Two flat cables enter a housing on a moving carriage and must be gripped there, so that no pull reaches their plugs. Each cable has three round cores of 4 mm side by side. They lie in channels 12.4 mm wide and 3.5 mm deep, centred 8.7 mm to either side of the cable centreline and open downwards. The face around the channels is flat and lies in a recess 47 mm wide. It has M3 threads in three rows, on the centreline and 17.5 mm to each side, at 5 and 27 mm from the recess's inner end. A chain bracket starts 32.3 mm from that end. The cables' own inertia pulls with less than 10 N, reversing at every stroke. Build quantity: 400 a year.

The channels are 0.5 mm shallower than the cores, so a flat plate drawn down onto the face squeezes each core from 4 to 3.5 mm. The face sets the squeeze, and a fitter cannot crush the cable by overtightening.

The plate is 31.5 mm long. That spreads the grip along the cable and leaves 0.3 mm to the chain bracket. At 46 mm wide it drops into the 47 mm recess with 0.5 mm on each side.

Six screws hold it, in three rows. The middle row passes between the two cables, so the plate is held down on both sides of each one and cannot bow away from the inner cores. With that support 3 mm of 5052 sheet is stiff enough.

It is laser-cut, with 3.4 mm holes and 3.2 mm corner radii that match the recess.

The squeezed cores cross the plate's two ends, and a square edge or burr there would cut into their jackets as the pull reverses. So after cutting, the whole outline is rounded to 0.5 mm, on both faces, since the plate also fits upside down. That leaves 30.5 mm of flat length to grip the cores. At the outer end they also cross the edge where the housing's channels stop, and the housing's designer is asked for the same 0.5 mm radius there.

CAD program (build123d, mm):

```python
"""Saddle plate. Squeezes both ribbons into their channels in the housing.

The recess's inner end lies at x = 57 and the cable centreline at y = 101. The face at z = 3 goes against the housing.
"""

from build123d import *

UP = (Align.CENTER, Align.CENTER, Align.MIN)
CUT = Mode.SUBTRACT
PZ = (0, 0, 1)
CLEAR = {2: 2.4, 2.5: 2.9, 3: 3.4, 4: 4.5, 5: 5.5, 6: 6.6}  # ISO 273 medium clearance holes


def grid(xs, ys, zs):
    return [(x, y, z) for x in xs for y in ys for z in zs]


ROOM_R = 3.2
CHAIN_Y = 101
MOVING_PIVOT = (109, 57.5)
CORE_GRIPPED = 3.5
GRIP_Y = [CHAIN_Y + k * 17.5 for k in (-1, 0, 1)]
SADDLE_X, SADDLE_W, SADDLE_Z, SADDLE_T = (57, 89), 46, MOVING_PIVOT[1] - CORE_GRIPPED / 2, 3  # clamp at the moving end
SADDLE_SCREWS = grid((62, 84), GRIP_Y, [SADDLE_Z])
EDGE_R = 0.5  # spares the jackets of the squeezed cores where they cross the plate's ends


def rect(xs, ys, r=0, mode=Mode.ADD):
    with Locations((sum(xs) / 2, sum(ys) / 2)):
        size = abs(xs[1] - xs[0]), abs(ys[1] - ys[0])
        RectangleRounded(*size, r, mode=mode) if r else Rectangle(*size, mode=mode)


def about(middle, size):
    return middle - size / 2, middle + size / 2


def facing(spots, way):
    return [Plane(p, z_dir=way).location for p in spots]


def bore(spots, way, d, depth):
    with Locations(*facing(spots, way)):
        Cylinder(d / 2, depth, align=UP, mode=CUT)


with BuildPart() as plate:
    with BuildSketch():
        rect((SADDLE_X[0] + 0.5, SADDLE_X[1]), about(CHAIN_Y, SADDLE_W), ROOM_R)
    extrude(amount=SADDLE_T)
    fillet(plate.edges().group_by(Axis.Z)[0] + plate.edges().group_by(Axis.Z)[-1], EDGE_R)  # the outline, on both faces
    bore([(x, y, 0) for x, y, _ in SADDLE_SCREWS], PZ, CLEAR[3], SADDLE_T)

result = plate.part
```
